Heated well of a bench heater; it passes 110 W up into a loose block and keeps spills in. Datum, mm: centre of the well, z = 0 where the block stands.

- Block: 95 x 76, centred at y = -12, 0.5 play a side, 7 N.
- Loose bar behind it: 95 x 23.5, foot at z = -2, 0.5 play.
- Flat heater below: 114 x 62, centred at y = -12; M3 screws at (±57, -34), (±57, 10).
- Posts, M4: (±57, ±51.5).
- Safety cut-out, 20 across: M3 at (±12, -72). Earth screw, M4: (-28, -67).
- Temperature sensor: 2.5 x 25 sheath, to read below the block's edge at x = 40 to 47, y = -12.
- Soft seal on the rim at z = 38.5: a band from 98 x 103 inside to 107 x 112 outside.
- 105 °C, 130 °C in a fault; water and ethanol.
- 3,000 a year.

The heat needs a flat, conducting floor, and spills need a vessel without holes. Milled from solid, this shape would waste about five sixths of its metal, so I die cast it in A380 and machine only the faces that matter.

The floor is 5 mm thick under the block and runs out into a flange of 124 × 114 mm with a tongue in front. All screws sit there, outside the walls, so the well stays closed. Walls taper from 4 mm at the foot to 2.3 mm at the rim, through draft on both sides.

Block and heater faces are cast with extra metal and milled flat. The block's pad stands 2 mm above the rest of the floor, and this step keeps the bar in place. The pad's front corners are left low, because no cutter reaches into them.

The sensor's hole, 2.6 mm, runs 22 mm into the floor from the side. It crosses the foot of the wall, where pores are likely, so the sensor is potted.

The part in CadQuery (millimetres):

```python
"""Chamber."""

from math import radians, tan
import cadquery as cq

WALL = 2.5
DRAFT = 1.5
DECK_Z = 75
BAY_Y = 12  # the well's centre lies this far behind the block's
LEDGE_Z = DECK_Z - WALL  # height above the bench of the face that presses the soft seal onto the rim
BLOCK_W = 95
BLOCK_L = 76
BLOCK_R = 1
POINT = tan(radians(31))  # depth of a 118 degree drill point for each mm of radius
BAY_PLAY = 0.5  # block bay: 1 larger than the block
BAR_L = 23.5
BAR_STEP = 2  # the bar stands behind a step of the floor, and lifts out for cleaning
FLOOR_Z, FLOOR_T, CHAMBER_WALL, CHAMBER_DRAFT = 31.2, 5, 4, 1
BAY_W, BAY_L = BLOCK_W + 2 * BAY_PLAY, BLOCK_L + BAR_L + 3 * BAY_PLAY
GASKET_T = 4
GASKET_SQUEEZE = 0.3
CHAMBER_H = LEDGE_Z - GASKET_T * (1 - GASKET_SQUEEZE) - FLOOR_Z
PAD_END, PAD_CORNER = BLOCK_L / 2 + 0.2 - BAY_Y, 7  # the milled floor lies under the whole block but its front corners
FLANGE_W, FLANGE_L, TONGUE_W, TONGUE_END = 124, 114, 80, -83
POSTS = [(x, y) for x in (-57, 57) for y in (-51.5, 51.5)]
HEATER_W = 114
HEATER_SCREWS = [(x * HEATER_W / 2, y) for x in (-1, 1) for y in (-22, 22)]
CUT_OUT_AT, CUT_OUT_PITCH, EARTH_AT = (0, -72), 24, (-28, -67)
SENSOR_AT, SENSOR_D, SENSOR_DEPTH = (FLANGE_W / 2 + 0.2, -BAY_Y, -FLOOR_T / 2), 2.6, 22  # in the floor, under the block's solid edge
CHAMBER_M3 = [*[(x, y - BAY_Y) for x, y in HEATER_SCREWS], *[(s * CUT_OUT_PITCH / 2, CUT_OUT_AT[1]) for s in (-1, 1)]]
CHAMBER_M4 = [*POSTS, EARTH_AT]


def drilled(d, depth, lead):
    """A drilled hole down from z = 0, with its point and a lead-in."""
    r = d / 2
    return (
        cq.Workplane("XZ")
        .polyline([(0, 0), (r + lead, 0), (r, -lead), (r, -depth), (0, -depth - r * POINT)])
        .close()
        .revolve(360, (0, 0, 0), (0, 1, 0))
    )


def rounded(w, l, r):
    """A rectangle with rounded corners."""
    return cq.Sketch().rect(w, l).vertices().fillet(r)


def chamber_casting():
    """A closed well: z = 0 is the floor that the block stands on."""
    x, y, tongue_x = FLANGE_W / 2, FLANGE_L / 2, TONGUE_W / 2
    outline = [
        (-x, -y),
        (-tongue_x, -y),
        (-tongue_x, TONGUE_END),
        (tongue_x, TONGUE_END),
        (tongue_x, -y),
        (x, -y),
        (x, y),
        (-x, y),
        (-x, -y),
    ]
    flange = cq.Sketch().polygon(outline).vertices().fillet(5)
    casting = cq.Workplane("XY").placeSketch(flange).extrude(-FLOOR_T, taper=-2)

    well = (
        cq.Workplane("XY")
        .placeSketch(rounded(BAY_W + 2 * CHAMBER_WALL, BAY_L + 2 * CHAMBER_WALL, 5))
        .extrude(CHAMBER_H, taper=CHAMBER_DRAFT)
    )
    bay = (
        cq.Workplane("XY", origin=(0, 0, -BAR_STEP))
        .placeSketch(rounded(BAY_W, BAY_L, BLOCK_R + BAY_PLAY))
        .extrude(CHAMBER_H + BAR_STEP, taper=-DRAFT)
    )
    casting = casting.union(well).cut(bay)

    # the edges of the bay's floor and the foot of the well on the flange
    foot_x, foot_y = BAY_W / 2 + CHAMBER_WALL + 0.5, BAY_L / 2 + CHAMBER_WALL + 0.5
    casting = casting.edges(
        cq.selectors.BoxSelector((-foot_x, -foot_y, -BAR_STEP - 0.1), (foot_x, foot_y, 0.1))
    ).fillet(0.8)

    # its front corners are sunk, where no cutter reaches
    pad_l = BAY_L / 2 + PAD_END + 1
    pad_x, pad_y, corner = BAY_W / 2 + 1, PAD_END - pad_l, PAD_CORNER + 2
    pad = (
        cq.Workplane("XY", origin=(0, 0, -BAR_STEP))
        .polyline(
            [
                (-pad_x + corner, pad_y),
                (pad_x - corner, pad_y),
                (pad_x, pad_y + corner),
                (pad_x, PAD_END),
                (-pad_x, PAD_END),
                (-pad_x, pad_y + corner),
            ]
        )
        .close()
        .extrude(BAR_STEP, taper=10)
    )
    return casting.union(pad)


chamber = chamber_casting()
for spots, d in ((CHAMBER_M3, 3), (CHAMBER_M4, 4)):
    chamber = chamber.cut(cq.Workplane("XY").pushPoints(spots).circle(d / 2).extrude(-FLOOR_T))
sensor = drilled(SENSOR_D, SENSOR_DEPTH, lead=0.2).rotate((0, 0, 0), (0, 1, 0), 90).translate(SENSOR_AT)
chamber = chamber.cut(sensor)

result = chamber
```
